The forearm of a robot arm is a thin aluminium tube with a joint at each end. This piece, one at each end, connects tube and joint; the shop needs 20 a year. Datum: the axis, z = 0 at the bottom of the joint's neck.

- Neck: bore Ø66.1, 9 mm deep, with six M3 screws from outside at z = 4.5, the first at 30°. A slot at 0° takes a 3 mm dowel standing out to radius 36.
- Joint: Ø76 outside.
- Tube: Ø75, starting at z = 15, bored to Ø70.4 for 17 mm. A 3 mm cross pin at −90°, z = 23, fixes its angle.
- A lead with its plug passes through; keep Ø30 free.
- Load: 40 N m bending, 15 N m twist, no play.

Welding would warp a thin tube, and screws in its 2.3 mm wall would work loose, so I glue a plug into it. The plug is Ø70.24 and 16 mm long, with 0.08 mm all round for the glue. Under 40 N m the glue sees 40,000 / (π × 35.1² × 16), about 0.65 MPa, which epoxy carries easily. The cross pin goes into a reamed hole through the plug's wall.

At the other end a Ø66 spigot fills the neck, with six M3 threads through its 8 mm wall and a reamed hole for the dowel. Between them a 6 mm collar of Ø76 runs flush with the joint and stops both tube and neck.

The piece is turned from aluminium tube, bored Ø50 and opening in a cone to Ø64 in the plug to save weight.

CAD program (FreeCAD, mm):

```python
"""Tube end."""

import math
import FreeCAD as App
import Part
from FreeCAD import Vector


class SMALL:
    radius, band, neck, spigot = 38, 9, 36.5, 33
    m, count = 3, 6
    dowel = (3, 8)


TUBE_END_L, TUBE_END_PLUG = 6, 16
FORE_TUBE_SEAT, FORE_TUBE_GLUE, FORE_TUBE_DOWEL = 70.4, 0.08, (3, 6)  # the tube is bored at each end and pinned to its plug


def bore(at, along, d, depth, blind=False):
    """A drilled hole: its mouth, direction, diameter and depth."""
    r = d / 2
    hole = Part.makeCylinder(r, depth + 0.5, at - along * 0.5, along)
    if blind:
        hole = hole.fuse(Part.makeCone(r, 0, 0.6 * r, at + along * depth, along)).removeSplitter()
    return hole


def polar(r, angle, z=0):
    return Vector(r * math.cos(math.radians(angle)), r * math.sin(math.radians(angle)), z)


def spaced(count, start=0.0):
    return [start + 360 * k / count for k in range(count)]


def broken(corners):
    """The corners of a turned section (r, z), where a third number chamfers that corner."""
    points = []
    for k, corner in enumerate(corners):
        here = Vector(*corner[:2])
        if len(corner) == 2:
            points.append(corner)
            continue
        for other in (corners[k - 1], corners[(k + 1) % len(corners)]):
            end = here + (Vector(*other[:2]) - here).normalize() * corner[2]
            points.append((end.x, end.y))
    return points


def turned(corners):
    points = [Vector(r, 0, z) for r, z in broken(corners)]
    return Part.Face(Part.makePolygon(points + points[:1]))


def radial_angles(j):
    return spaced(j.count, 180 / j.count)


def spigot_holes(j, z, wall):
    return [bore(polar(j.spigot, a, z), polar(-1, a), j.m, wall) for a in radial_angles(j)]


def dowel_tip(j):
    return j.neck - 0.5


def spigot_dowel_hole(j, z):  # its dowel clocks the spigot in the neck
    d, length = j.dowel
    return bore(Vector(j.spigot, 0, z), Vector(-1, 0, 0), d, length - dowel_tip(j) + j.spigot + 1, blind=True)


TUBE_END_TOP = SMALL.band + TUBE_END_L
TUBE_END_BORE = 25
TUBE_END_SECTION = [(TUBE_END_BORE, 0, 0.5), (SMALL.spigot, 0, 0.5), (SMALL.spigot, SMALL.band), (SMALL.radius, SMALL.band), (SMALL.radius, TUBE_END_TOP, 0.3),
                    (FORE_TUBE_SEAT / 2 - FORE_TUBE_GLUE, TUBE_END_TOP), (FORE_TUBE_SEAT / 2 - FORE_TUBE_GLUE, TUBE_END_TOP + TUBE_END_PLUG, 0.8),
                    (32, TUBE_END_TOP + TUBE_END_PLUG), (32, TUBE_END_TOP + 2), (TUBE_END_BORE, TUBE_END_TOP - 4)]
TUBE_PIN_Z = TUBE_END_TOP + TUBE_END_PLUG / 2


def tube_pin_hole(r, z):
    return bore(Vector(0, -r, z), Vector(0, 1, 0), FORE_TUBE_DOWEL[0], 4)


TUBE_END_HOLES = [*spigot_holes(SMALL, SMALL.band / 2, SMALL.spigot - TUBE_END_BORE + 0.2), spigot_dowel_hole(SMALL, SMALL.band / 2), tube_pin_hole(FORE_TUBE_SEAT / 2, TUBE_PIN_Z)]

piece = turned(TUBE_END_SECTION).revolve(Vector(0, 0, 0), Vector(0, 0, 1), 360)
for hole in TUBE_END_HOLES:
    piece = piece.cut(hole)

result = piece
Part.show(result)
```
